Background: the arms of a spraying drone fold by hand on upright hinges. In flight a separate lock carries the lift; the pin guides the arm while it is unlocked.

Measured from the pin's middle:
- Two fixed lugs reach from 12.6 to 22.3 mm on either side, bored 6.02 mm.
- The arm's barrel lies between them, in two flanged bushes lined with PTFE, 6.03 mm in bore. Their bearing lengths are centred 8.3 mm either side.
- An M3 screw comes radially through each lug at 17.5 mm. It ends in a dog point 2 mm across and 0.9 mm long.
- The drooping arm bends the hinge with up to 13 N·m.
- The pin must not wander out or rust in mud and fertiliser, must not wear the bushes, and must come out for repair.

The bushes want a hard, smooth shaft and the weather wants stainless steel, so I turn the pin from 420, then harden and grind it to 6 mm.

The lugs react 13 N·m over 34.9 mm between their middles, or 372 N each. At a bush, 9.2 mm further in, that bends the pin with 3.4 N·m. Divided by 21.2 mm³ this is about 160 MPa, modest for hardened 420.

A groove near each end, 17.5 mm from the middle, takes the dog point. It is 2.5 mm wide for the 2 mm point and 4.6 mm across at its floor, so the point reaches 0.7 mm below the surface. The grooves run all round, so the pin fits at any angle, and they lie inside the lugs, where bending is small.

At 45 mm long the pin stands 0.2 mm proud of each lug. The 0.5 mm chamfers lead it through the bushes.

The model, in build123d:

```python
"""Pivot pin."""

from build123d import *

PIVOT_D, PIVOT_L, PIVOT_EDGE, PIVOT_SCREW_Z, PIVOT_GROOVE = 6, 45, 0.5, 17.5, (4.6, 2.5)


def ring(inner, outer, high):
    with BuildPart() as part:
        with BuildSketch():
            Circle(outer / 2)
            Circle(inner / 2, mode=Mode.SUBTRACT)
        extrude(amount=high)
    return part.part


with BuildPart() as pin:
    Cylinder(PIVOT_D / 2, PIVOT_L)
    chamfer(edges().filter_by(GeomType.CIRCLE), PIVOT_EDGE)
    add([Pos(0, 0, z - PIVOT_GROOVE[1] / 2) * ring(PIVOT_GROOVE[0], PIVOT_D + 1, PIVOT_GROOVE[1]) for z in (-PIVOT_SCREW_Z, PIVOT_SCREW_Z)], mode=Mode.SUBTRACT)

result = pin.part
```
